- Lets an operator raise and lower the upper holder of a film reel, by a knob.
- Datum: the underside of the top plate, 6 thick, with a 12.5 hole. On it stands a guide, 36 tall with a 12.1 bore and an M6 clamping screw.
- Reels have 50 or 76 cores and sit between two like cones, each 90 across for 4 from its wide face, then tapering to 40 over 20. The lower cone stays at its height.
- With 550 film on a 50 core the upper holder's wide face lies 23 below the datum. Its bore is 10.2 and 8 long, between a pocket 11 deep above and one 5 deep below.
- The holder turns on the rod and needs 2 of float up and 2.5 down.
- In the upper pocket, a spring 13 long between two 1 mm shims presses the reel down with 70 N.
- Lift to release a reel: 17 or more. Narrower film, down to 430, must fit too.
- Knob: M8, 14 deep.
- Film pulls sideways with 17 N.
- 150 a year.

This rod slides, guides a turning holder and carries a spring, so it is a turned piece: 12 mm bright bar of free-cutting steel, plated.

The lower 13.5 mm is reduced to 10 mm for the holder. That length is the 8 mm bore, the 1 mm shim and 2 + 2.5 mm of float. An M5 thread in the end takes a screw and washer, which keep the holder on; the shoulder limits its rise.

The spring pushes against a retaining clip in a groove 8.95 mm across and 1.2 mm wide. The same clip meets the top plate after 17.9 mm of lift, so the rod can't be pulled out.

Overall length is 245 mm. The knob then stands 146.5 mm above the guide with 550 film on a 50 mm core, and the rod can sink that far for narrow reels. On a 50 mm core, 430 film needs 120 mm of that.

The 76 mm core sets the length. Each cone goes 10.4 mm deeper into it, so for 430 film the rod must sink 140.8 mm, which leaves 5.7 mm under the knob. A rod of 223 mm would do for the 50 mm core, but it could sink only 124.5 mm, 16 mm too little here.

With the narrowest film on a 76 mm core, the core's upper end lies 173 mm below the plate's underside and 179 mm below the guide, where 17 N gives 3.0 N m, or 18 MPa in the 12 mm rod.

The part in CadQuery (millimetres):

```python
"""Holder rod. Its lower end is at z = 0 and the knob's end is up; with 550 film on a 50 core the top plate's underside is at z = 44.5."""

import cadquery as cq

PITCH = {3: 0.5, 4: 0.7, 5: 0.8, 6: 1, 8: 1.25, 10: 1.5}
BREAK = 0.5  # lead-in on turned ends
END_THREAD = 12
TRAY_TOP = 228
HOLDER_D, HOLDER_FLANGE, HOLDER_NOSE, HOLDER_L, CORE_D = 90, 4, 40, 24, 50  # one cone centres 50 and 76 mm cores; reels to 170 across
HOLDER_POCKETS = (11, 5)
HOLDER_DROP = 2.5
HOLDER_RISE = 2
HOLDER_SEAT = HOLDER_FLANGE + (HOLDER_L - HOLDER_FLANGE) * (HOLDER_D - CORE_D) / (HOLDER_D - HOLDER_NOSE)
DRAG_T = 5
REEL_W = 550
REEL_Z = TRAY_TOP + DRAG_T + HOLDER_SEAT
UPPER_HOLDER_Z = REEL_Z + REEL_W + HOLDER_SEAT
SPINDLE_D = 10
SHIM_T = 1
BRAKE_L = 13
BRAKE_Z = UPPER_HOLDER_Z - HOLDER_POCKETS[0] + SHIM_T
ROD_D = 12
CLIP_T = 1.1
ROD_CLIP_Z = BRAKE_Z + BRAKE_L + SHIM_T
CLIP_GROOVE, CLIP_GROOVE_W = 8.95, 1.2  # DIN 6799 size 9 asks for 9 h11 and 1.15 +0.08; both hold after plating
ROD_Z = UPPER_HOLDER_Z - HOLDER_L + HOLDER_POCKETS[1] - HOLDER_DROP
ROD_L = 245  # the knob clears the guide by 5.7 with 430 film on a 76 core
ROD_THREAD = 12


def core_depth(m, depth):
    return depth + 3 * PITCH[m]


def blind_thread(m, depth):
    """A tapped hole, with the tap drill's run-out and point."""
    core, deep = round(m - PITCH[m], 1), core_depth(m, depth)
    return turned([(0, 0), (m, 0), (m, depth), (core, depth), (core, deep), (0, deep + 0.3 * core)])


def turned(profile):
    """Revolves (diameter, z) points about z."""
    return cq.Workplane("XZ").polyline([(d / 2, z) for d, z in profile]).close().revolve(360, (0, 0), (0, 1))


ROD_SHOULDER, ROD_GROOVE = BRAKE_Z + HOLDER_RISE - ROD_Z, (ROD_CLIP_Z + CLIP_T - CLIP_GROOVE_W - ROD_Z, ROD_CLIP_Z + CLIP_T - ROD_Z)
HOLDER_ROD = [(SPINDLE_D - 2 * BREAK, 0), (SPINDLE_D, BREAK), (SPINDLE_D, ROD_SHOULDER), (ROD_D, ROD_SHOULDER), (ROD_D, ROD_GROOVE[0]), (CLIP_GROOVE, ROD_GROOVE[0]), (CLIP_GROOVE, ROD_GROOVE[1]), (ROD_D, ROD_GROOVE[1]),
              (ROD_D, ROD_L - ROD_THREAD), (6.2, ROD_L - ROD_THREAD), (6.2, ROD_L - ROD_THREAD + 2.5), (8, ROD_L - ROD_THREAD + 2.5), (8, ROD_L - 0.8), (6.4, ROD_L)]

result = turned([(0, 0), *HOLDER_ROD, (0, ROD_L)]).cut(blind_thread(5, END_THREAD))
```
